- Job: give a hand screw its thread in the thin wall of a collar, so that the screw can press on a ham's shank.
- Datum: the collar's outside, 44.5 mm from its centre, on the screw's axis.
- Collar: chromed steel, 24 mm wide, wall 5.5 mm, with a 10.5 mm radial hole whose axis is 14.7 mm from one edge.
- Inside the collar a removable sleeve slides along the wall, so nothing may stand out of the collar's bore.
- Screw: M8 x 1.25, stainless, turned at every use. Screwed home, its handle starts to bend 15 mm above the collar.
- Loads: about 2 kN outward along the axis, and 4 Nm of bending from the hand.
- Salt, fat and washing; 1,500 a year.

The wall alone would give an M8 thread little more than four turns. This insert fills the hole and adds a head outside, for 9 mm of thread. The head is 12 mm across and 4 mm high, which stays under the handle, and its edge is rounded to 1.5 mm for fingers and cloths.

The shank of the insert is 10.4 mm across, leaving a braze gap of 0.1 mm on the diameter in the 10.5 mm hole. It is 5 mm long in a 5.5 mm wall, so it ends short of the sliding sleeve. The screw's reaction pushes the insert outward, and the braze carries it in shear: 2 kN over 163 mm² is 12 MPa.

Phosphor bronze is chosen because a stainless screw would tend to seize in a stainless thread. The piece is turned and tapped from bar, with the head rounded in a second chucking. It is chromed together with the collar, with the thread plugged so that it stays bare bronze.

CAD program (CadQuery, mm):

```python
"""Clamp nut."""

import cadquery as cq

BEAD_D, BEAD_H, BEAD_R = 12, 4, 1.5  # the head of the shank screw's nut
INSERT_HOLE, INSERT_L = 10.5, 5
INSERT_D = INSERT_HOLE - 0.1
ROD_D = 8

clamp_nut = (
    cq.Workplane("XY")
    .circle(BEAD_D / 2)
    .extrude(BEAD_H)
    .faces(">Z")
    .edges()
    .fillet(BEAD_R)
    .faces("<Z")
    .workplane()
    .circle(INSERT_D / 2)
    .extrude(INSERT_L)
    .faces(">Z")
    .workplane()
    .hole(ROD_D)
)

result = clamp_nut
```
